A two-stage spur gearbox drives a pallet truck's wheel. This shaft takes torque from the first stage's large gear and hands it to the second stage.

Positions run along the shaft from the outer face of the first bearing.
- Bearings 6002 (15 x 32 x 9) at 0 to 9 and 51 to 60, inner rings pressed on. A 1.5 mm support ring, 15 mm bore, lies inside the second.
- The first-stage gear's hub has a 16 mm bore from 33 to 49.5, with a keyway for a 5 x 5 x 14 key.
- The output gear has 81 teeth, module 1.25, and a face from 12 to 32. Its axis is 61.25 mm away.
- Torque is 9.5 N m steady and 28 N m at peak, both ways, at 710 rpm.
- Runs in grease in a closed case.
- 300 a year.

The centre distance leaves 17 teeth for the pinion: 2 x 61.25 / 1.25 - 81. Its root is only 18.1 mm in diameter, so a separate pinion on a 15 mm shaft would have a 1.6 mm wall, less than its keyway's depth. The teeth are therefore cut into the shaft.

At peak the tooth force is 28 N m / 10.6 mm = 2.6 kN. Over the 20 mm face, with a form factor of 0.3, this gives about 350 MPa at the root, so the shaft is 16MnCr5, case hardened.

The teeth run from 11 to 33, 1 mm past the mating face at each end. The collar beside them is 18 mm, just under the root, so the hob runs out freely; it also stops the first bearing. The gear's hub stops against the pinion's end. Its 16 mm seat has an interference of 0.025 mm and a key. All seats are ground after hardening.

CAD program (CadQuery, mm):

```python
"""Layshaft, along z. The outer face of the first bearing, the brief's 0, is at z = 47."""

import math
import cadquery as cq

K6 = 0.012
LEAD_IN = 0.5
SLOW_M = 1.25
LAY_TEETH = 17
BACKLASH = 0.1
CASE_FLOOR = 56
CASE_RIM = 98
SLOW_FACE = (59, 79)
LAY_SEAT = (80, 96.5)
LAY_SEAT_D = 16
GEAR_GRIP = (0.045, 0.025)


def cos(degrees):
    return math.cos(math.radians(degrees))


def stepped(steps, z, edge=LEAD_IN):
    """One side of a turned half section from z upward: steps are (diameter, z of its end); every edge that stands out is chamfered."""
    points = []
    for k, (d, end) in enumerate(steps):
        before = steps[k - 1][0] if k > 0 else 0
        after = steps[k + 1][0] if k + 1 < len(steps) else 0
        if d - before > 2 * edge:
            points += [(d / 2 - edge, z), (d / 2, z + edge)]
        else:
            points += [(d / 2, z)]
        if d - after > 2 * edge:
            points += [(d / 2, end - edge), (d / 2 - edge, end)]
        else:
            points += [(d / 2, end)]
        z = end
    return points


def shaft(steps, z=0, edge=LEAD_IN):
    return [(0, z), *stepped(steps, z, edge), (0, steps[-1][1])]


def tooth_gaps(module, teeth, start, end):
    """Involute gaps, 20 degrees, 2.25 modules deep; a tooth stands on +x."""
    pitch_r = module * teeth / 2
    base_r, root_r, tip_r = pitch_r * cos(20), pitch_r - 1.25 * module, pitch_r + 1.25 * module
    middle_r = 0.6 * base_r + 0.4 * tip_r

    def involute(r):
        angle = math.acos(min(base_r / r, 1))
        return math.tan(angle) - angle

    def flank(r, side):
        angle = side * ((math.pi * module + BACKLASH) / 4 / pitch_r - involute(pitch_r) + involute(r))
        return r * math.cos(angle), r * math.sin(angle)

    gap = (
        cq.Workplane("XY", origin=(0, 0, start))
        .moveTo(*flank(root_r, -1))
        .lineTo(*flank(base_r, -1))
        .threePointArc(flank(middle_r, -1), flank(tip_r, -1))
        .lineTo(*flank(tip_r, 1))
        .threePointArc(flank(middle_r, 1), flank(base_r, 1))
        .lineTo(*flank(root_r, 1))
        .close()
        .extrude(end - start)
        .val()
    )
    return cq.Workplane("XY").polarArray(0, 180 / teeth, 360, teeth).eachpoint(lambda loc: gap.moved(loc))


KEYS = {16: (5, 3, 2.3)}  # DIN 6885 by shaft: width, depth in the shaft, in the hub


def key_seat(d, z, length):
    width, depth, _ = KEYS[d]
    return cq.Workplane("YZ", origin=(d / 2 - depth, 0, z)).slot2D(length, width, 90).extrude(depth + 1)


LAY_KEY = (sum(LAY_SEAT) / 2, 14)
LAYSHAFT = shaft(
    [
        (15 + K6, CASE_FLOOR),
        (18, SLOW_FACE[0] - 1),
        (SLOW_M * (LAY_TEETH + 2), LAY_SEAT[0]),
        (LAY_SEAT_D + GEAR_GRIP[1], LAY_SEAT[1]),
        (15 + K6, CASE_RIM + 9),
    ],
    CASE_FLOOR - 9,
)

result = (
    cq.Workplane("XZ")
    .polyline(LAYSHAFT)
    .close()
    .revolve(360, (0, 0), (0, 1))
    .cut(tooth_gaps(SLOW_M, LAY_TEETH, SLOW_FACE[0] - 1, LAY_SEAT[0]))
    .cut(key_seat(LAY_SEAT_D, *LAY_KEY))
)
```
